Close the rear of a robot's gripper body, and carry the slip ring and the cable entry on the same part. We build 100 a year, for use in rain.

Datum: the gripper's roll axis on the body's rear face, x sideways, y up.
- The body is 54 mm wide, from y -30 to 64, with 5 mm corner radii. It has M3 threads at x ±22, y -25 and 59.
- The slip ring stands inside, on the axis. It is 22 mm across and 29 mm long, with M3 threads at x ±6.
- A 6 mm cable enters from behind through a gland with an M12x1.5 thread, 5 mm long. Its wires fan out to the slip ring and to a 30 mm motor centred on y 41, whose end is 29 mm inside the face.

The only loads are tugs on the cable and the slip ring's drag. Keep the outside free of screw heads, as the cable loops past it.

The cable gland sets the thickness. In a 4 mm plate its 1.5 mm pitch gets 2.7 turns, enough for a gland that only sees tugs, and its thread comes through by 1 mm. A thinner sheet would need a nut inside, where the wires fan out.

I place the gland at y 30, directly above the slip ring. That leaves 13 mm between the hole and the ring's side, and the wires have a short way to both ring and motor.

The plate is 6061-T6, which takes a clean thread, and is laser-cut to the body's outline before drilling and tapping. All six M3 holes are countersunk from outside: four hold the plate and two hold the slip ring. The cable then has no heads to catch on.

The plate has no gasket. To keep the rain out, a bead of sealant goes round the body's rear rim before the plate is screwed on. Sealant also goes on the gland's thread and under the heads of the slip ring's two screws, as their holes lead inside.

The part in build123d (millimetres):

```python
"""Gripper back. z = 0 is its outer face; z runs forward, and the body's rear face lies at z = 4."""

from build123d import *

CLEARANCE = {2: 2.4, 3: 3.4, 4: 4.5, 5: 5.5, 6: 6.6, 8: 9}
GRIP_HALF = 27
GRIP_Y = (-30, 64)
GRIP_SCREWS = [(x, y) for x in (-22, 22) for y in (-25, 59)]
CUT = Mode.SUBTRACT
DOWN = (Align.CENTER, Align.CENTER, Align.MAX)


def on(side, level, points=((0, 0),)):
    """Places on the face that looks toward side ("+Z", "-X", ...); points give the other two coordinates."""
    axis, normal = "XYZ".index(side[1]), [0, 0, 0]
    normal[axis] = 1 if side[0] == "+" else -1
    across = (0, 1, 0) if axis == 0 else (1, 0, 0)
    return [Plane((*p[:axis], level, *p[axis:]), across, tuple(normal)).location for p in points]


def holes(places, d, depth):
    with Locations(*places):
        Cylinder(d / 2, depth, align=DOWN, mode=CUT)


def sunk(places, d, mouth):
    with Locations(*places):
        Cone(d / 2, mouth / 2, (mouth - d) / 2, align=DOWN, mode=CUT)


def countersunk(places, m, depth):
    """For ISO 10642 heads."""
    holes(places, CLEARANCE[m], depth)
    sunk(places, CLEARANCE[m], 2.24 * m)


def slab(outline, z, mode=Mode.ADD, plane=Plane.XY):
    """Extrudes an outline between two levels of a plane."""
    extrude(plane.offset(z[0]) * outline, z[1] - z[0], dir=plane.z_dir, mode=mode)


def rect(x, y, r=0):
    with BuildSketch(mode=Mode.PRIVATE) as sketch, Locations(((x[0] + x[1]) / 2, (y[0] + y[1]) / 2)):
        RectangleRounded(x[1] - x[0], y[1] - y[0], r) if r else Rectangle(x[1] - x[0], y[1] - y[0])
    return sketch.sketch


def grip_outline():
    return rect((-GRIP_HALF, GRIP_HALF), GRIP_Y, 5)


with BuildPart() as part:
    slab(grip_outline(), (0, 4))
    countersunk(on("-Z", 0, [*GRIP_SCREWS, (-6, 0), (6, 0)]), 3, 4)
    holes(on("+Z", 4, [(0, 30)]), 12, 4)  # M12 x 1.5

result = part.part
```
